Pupils must read a drone's status from any side, so a strip of 45 LEDs is to stand upright in a circle on its deck, facing outward. Your part carries it.

The strip is 12 mm wide, 0.4 mm thick and 312.5 mm long, with adhesive on its back. Datum: the deck's top face at the drone's centre. Inside the circle stands a battery whose corners reach 45 mm out. Outside, a cable grommet begins 53 mm out.

Fixing points are four flanged bushes at (±38, ±19), 6 mm across and 2 mm high beneath a 9 mm flange. Four button heads, 5.7 mm across and 1.65 mm high, stand on the deck at (±23, ±41). The strip weighs about 7 g; motors vibrate and pupils grab. Quantity: 300 a year.

The strip's length fixes the circle. At a radius of 49.5 mm, the middle of the strip runs 2π x 49.7 = 312.3 mm, so the ends just meet. That also fits between battery and grommet.

It is a thin hoop, printed solid in PETG. The wall is 1.6 mm, which puts its inner face at 47.9 mm, 2.9 mm clear of the battery's corners. A ledge 3 mm high and 0.8 mm deep seats the strip's lower edge and keeps it level while it is stuck on. The wall rises 12.6 mm above the ledge, enough to back the full width.

Four lugs, 10 mm wide and 2 mm thick, reach inward to the bushes. Their 6.3 mm holes leave 0.3 mm of play, and the flanges hold them down. Four notches, 6.5 mm wide and 2 mm high, let the bottom edge pass over the screw heads. Lugs and hoop share one flat underside, so it prints without supports.

The model, in FreeCAD:

```python
"""Light carrier."""

import math
import FreeCAD as App
import Part
from FreeCAD import Vector

INNER_POST = (38, 19)
HEAD_BORE = 6.2
BOARD_HOLES = [(x, y) for x in (-23, 23) for y in (-41, 41)]
STRIP_T = 0.4
CARRIER_R, CARRIER_WALL, CARRIER_LEDGE, CARRIER_H, LUG_T, LUG_W = 49.5, 1.6, 3, 15.6, 2, 10
BUSH_D = 6
BUSH_PLAY = 0.3
QUARTERS = [(-1, -1), (1, -1), (1, 1), (-1, 1)]
INNER_POSTS = [(i * INNER_POST[0], j * INNER_POST[1]) for i, j in QUARTERS]
Z_AXIS = Vector(0, 0, 1)


def turned(points):
    """A half section (radius, z) for revolving about Z."""
    corners = [Vector(r, 0, z) for r, z in points]
    return Part.Face(Part.makePolygon(corners + corners[:1]))


inner = CARRIER_R - CARRIER_WALL
ledge = CARRIER_R + 2 * STRIP_T
section = turned([(inner, 0), (ledge, 0), (ledge, CARRIER_LEDGE), (CARRIER_R, CARRIER_LEDGE), (CARRIER_R, CARRIER_H), (inner, CARRIER_H)])
carrier = section.revolve(Vector(0, 0, 0), Z_AXIS, 360)

lugs = []  # lugs round the bushes
for x, y in INNER_POSTS:
    r = math.hypot(x, y)
    a = Vector(r, -LUG_W / 2, 0)
    b = Vector(inner + 0.5, -LUG_W / 2, 0)
    c = Vector(inner + 0.5, LUG_W / 2, 0)
    d = Vector(r, LUG_W / 2, 0)
    outline = Part.Wire([
        Part.makeLine(a, b),
        Part.makeLine(b, c),
        Part.makeLine(c, d),
        Part.Arc(d, Vector(r - LUG_W / 2, 0, 0), a).toShape(),
    ])
    lug = Part.Face(outline).extrude(Vector(0, 0, LUG_T))
    lug = lug.cut(Part.makeCylinder((BUSH_D + BUSH_PLAY) / 2, LUG_T + 2, Vector(r, 0, -1)))
    lugs.append(lug.rotated(Vector(0, 0, 0), Z_AXIS, math.degrees(math.atan2(y, x))))
carrier = carrier.multiFuse(lugs).removeSplitter()

slots = []  # room for the button heads on the deck
for x, y in BOARD_HOLES:
    width = HEAD_BORE + BUSH_PLAY
    slot = Part.makeBox(LUG_W, width, LUG_T, Vector(math.hypot(x, y) - LUG_W / 2, -width / 2, 0))
    slots.append(slot.rotated(Vector(0, 0, 0), Z_AXIS, math.degrees(math.atan2(y, x))))
carrier = carrier.cut(slots).removeSplitter()

result = carrier
Part.show(result)
```
